- The job: lower half of a split inner ring in a slewing bearing under an AGV. It carries the vehicle's weight from the balls into a steel plate.
- Heights are from the plate's top face.
- Balls: thirty of 8 mm on a 132 mm circle, centres at 7.5 mm, touching each ring at 45°.
- Outer ring: bore 133 mm, turning ±140° round this part.
- Plate: recess of 131 mm, 1.5 mm deep, with eight M6 threads on a 96 mm circle.
- Upper half: it has a 111.97 mm spigot whose foot stands at 3 mm, and its own groove starts at 7.6 mm. The same M6 screws clamp both halves.
- Cables need a 76 mm opening.
- Worst ball load about 3 kN, with the whole load on one wheel.
- Greased and sealed; 300 a year.

A 3 kN ball load needs a hard track on a tough core. I turn the race from 42CrMo4 tube, induction-harden it 1.5 mm deep under the groove, and grind groove and pilots.

The groove is half of a gothic arch of 4.2 mm radius, which puts the contact at 45°. The outside stands at 130.97 mm, only 1 mm from the outer ring's bore, so the land reaches high up the ball and a heavily loaded ball does not ride over the edge. The same diameter centres the race in the plate.

A 112 mm recess takes the upper half's spigot and keeps the two half grooves in line. The race ends at 7.4 mm, 0.2 mm short of the other half's shoulder, so the halves meet only on the floor at 3 mm. That floor is 4.5 mm thick, with eight 6.6 mm holes for the screws.

CAD program (CadQuery, mm):

```python
"""Lower race."""

from math import cos, radians, sin
import cadquery as cq


def polar(radius, angle):
    return radius * cos(radians(angle)), radius * sin(radians(angle))


EDGE = 0.5  # lead-in chamfer
CLEARANCE = {3: 3.4, 4: 4.5, 5: 5.5, 6: 6.6, 8: 9}
SLIP = 0.03
CABLE_HOLE = 76
BALL_D = 8
BALL_CIRCLE = 132
BALL_Z = 7.5
GROOVE_R, CONTACT_ANGLE, BALL_PLAY = 4.2, 45, 0.005  # four-point contact: each groove is a gothic arch
ARCH_OUT, ARCH_UP = polar(GROOVE_R - BALL_D / 2 - BALL_PLAY, CONTACT_ANGLE)  # each flank's centre lies so far beyond the ball's
RING_GAP = 1  # between the lands, which stand high enough to carry the balls with all the load on one wheel
RACE_D = BALL_CIRCLE - RING_GAP
RACE_PILOT = 112
RACE_SUNK = 1.5
RACE_STEP = 3
RACE_SPLIT = 0.1
RACE_CIRCLE = 96

outer_r = (RACE_D - SLIP) / 2
bore_r = CABLE_HOLE / 2
pilot_r = RACE_PILOT / 2
bottom, top = -RACE_SUNK, BALL_Z - RACE_SPLIT

# The section of the turned ring, revolved about Z
race = (
    cq.Workplane("XZ")
    .polyline([
        (outer_r - EDGE, bottom),
        (outer_r, bottom + EDGE),
        (outer_r, top - EDGE),
        (outer_r - EDGE, top),
        (pilot_r + EDGE, top),
        (pilot_r, top - EDGE),
        (pilot_r, RACE_STEP),
        (bore_r + EDGE, RACE_STEP),
        (bore_r, RACE_STEP - EDGE),
        (bore_r, bottom + EDGE),
        (bore_r + EDGE, bottom),
    ])
    .close()
    .revolve(360, (0, 0), (0, 1))
)

# The balls' groove: this ring holds only the lower flank of the arch
groove = (
    cq.Workplane("XZ")
    .moveTo(BALL_CIRCLE / 2 + ARCH_OUT, BALL_Z + ARCH_UP)
    .circle(GROOVE_R)
    .revolve(360, (0, 0), (0, 1))
)
race = race.cut(groove)

# Screw holes
screws = (
    cq.Workplane("XY", origin=(0, 0, bottom))
    .polarArray(RACE_CIRCLE / 2, 22.5, 360, 8)
    .circle(CLEARANCE[6] / 2)
    .extrude(RACE_STEP - bottom)
)
result = race.cut(screws)
```
